Please design the plug that closes one end of a 25 mm air cylinder. Measure from the cylinder body's end face. Behind it the mouth is threaded M30×1 and is 7 mm deep. The piston's face can come to 5.0 mm below the end face, and the plug must not touch it. A 32 × 1.5 O-ring lies in a groove in the end face, between 31.5 and 35.5 mm diameter, and the plug has to close that groove. A second, identical cylinder lies 40 mm away, axis to axis, with its own plug. Beside one of the two cylinders, two M5 screw plugs with 9 mm heads stand on the same end face, each 24.08 mm from that cylinder's axis. Air reaches 8 bar; outside there are chips and coolant mist. The plug comes out whenever piston seals are changed. Quantity: 400 a year.

The piston leaves 5.0 mm, so the threaded spigot is 4.8 mm long. After a 1 mm lead and a 1.1 mm relief under the lip, 2.7 turns of M30×1 remain. At 8 bar the load is 0.8 × π/4 × 35.5² = 792 N, about 6 MPa on those flanks, which aluminium 6061-T6 carries easily.

The lip is 38.8 mm across. It covers the O-ring groove all round and leaves 1.2 mm to the next plug. The heads of the M5 screw plugs are closer: 24.08 − 4.5 − 19.4 = 0.18 mm. The lip is therefore turned to 38.8 +0/−0.1 mm.

No spanner fits between two plugs that close, so the drive is a 5 mm hexagon socket, 4.5 mm deep, in the 8 mm flat on top. The outside is a plain dome with no ledges for chips.

It is a turned part: thread first, then the dome in soft jaws, with the socket broached.

The part in build123d (millimetres):

```python
"""End cover."""

import math
from typing import NamedTuple
from build123d import *

COVER_D, COVER_LIP, COVER_H, COVER_TOP_D, COVER_KEY, COVER_SOCKET = 38.8, 1.5, 9, 8, 5, 4.5
COVER_THREAD = 30
COVER_SPIGOT = 4.8
COVER_LEAD = 1
COVER_RELIEF = (28.5, 1.1)
Z = Vector(0, 0, 1)
POINT = 0.5 / math.tan(math.radians(59))  # a drill's point, in diameters


class Cut(NamedTuple):
    """What one tool leaves: a drill, flat (counterbore), seat, ream, tap, sink (90 degree countersink) or lead (a bore's chamfer)."""

    kind: str
    at: Vector
    way: Vector
    d: float
    depth: float
    pitch: float = 0


def drilled(at, way, d, depth):
    return [Cut("drill", Vector(at), Vector(way).normalized(), d, depth)]


def bore_out(cuts):
    for cut in cuts:
        r, plane = cut.d / 2, Plane(cut.at, z_dir=cut.way)
        tip = cut.depth + POINT * cut.d * (cut.kind == "drill")
        rim = {"sink": [(r + 0.2, -0.2)], "lead": [(r + 0.04, -0.04), (r - cut.depth, cut.depth)]}.get(cut.kind, [(r, 0), (r, cut.depth)])
        outline = Face(Wire.make_polygon([(a, 0, b) for a, b in [(0, rim[0][1]), *rim, (0, tip)]]))
        add(plane * Solid.revolve(outline, 360, Axis.Z), mode=Mode.SUBTRACT)


def sketch_of(points, plane=Plane.XY, rounds=()):
    """A polygon; rounds: (corner's index, radius)."""
    with BuildSketch(plane) as sketch:
        Polygon(*points, align=None)
        for k, radius in rounds:
            fillet(sketch.vertices().sort_by_distance((*points[k], 0))[0], radius)
    return sketch.sketch


def half_section(points):
    """For a turned piece: (diameter, z)."""
    return sketch_of([(d / 2, z) for d, z in points], Plane.XZ)


def groove(d, outer_d, z, width):
    revolve(half_section([(d, z - width / 2), (outer_d + 1, z - width / 2), (outer_d + 1, z + width / 2), (d, z + width / 2)]), Axis.Z, mode=Mode.SUBTRACT)


def hex_socket(across, z, depth):
    with BuildSketch(Plane.XY.offset(z)) as hexagon:
        RegularPolygon(across / 2, 6, major_radius=False)
    extrude(hexagon.sketch, -depth, mode=Mode.SUBTRACT)


def dome_radius():
    """Of the sphere through the end cover's lip and its flat top."""
    a, b, rise = COVER_D / 2, COVER_TOP_D / 2, COVER_H - COVER_LIP
    return math.hypot(a, (a * a - b * b - rise * rise) / (2 * rise))


with BuildPart() as cover:
    with BuildSketch(Plane.XZ):
        with BuildLine():
            Polyline((COVER_TOP_D / 2, COVER_H), (0, COVER_H), (0, -COVER_SPIGOT), (COVER_THREAD / 2 - COVER_LEAD, -COVER_SPIGOT), (COVER_THREAD / 2, COVER_LEAD - COVER_SPIGOT),
                     (COVER_THREAD / 2, 0), (COVER_D / 2, 0), (COVER_D / 2, COVER_LIP))
            RadiusArc((COVER_D / 2, COVER_LIP), (COVER_TOP_D / 2, COVER_H), -dome_radius())
        make_face()
    revolve(axis=Axis.Z)
    groove(COVER_RELIEF[0], COVER_THREAD, -COVER_RELIEF[1] / 2, COVER_RELIEF[1])
    bore_out(drilled((0, 0, COVER_H), -Z, COVER_KEY, COVER_SOCKET + 1))
    hex_socket(COVER_KEY, COVER_H, COVER_SOCKET)

result = cover.part
```
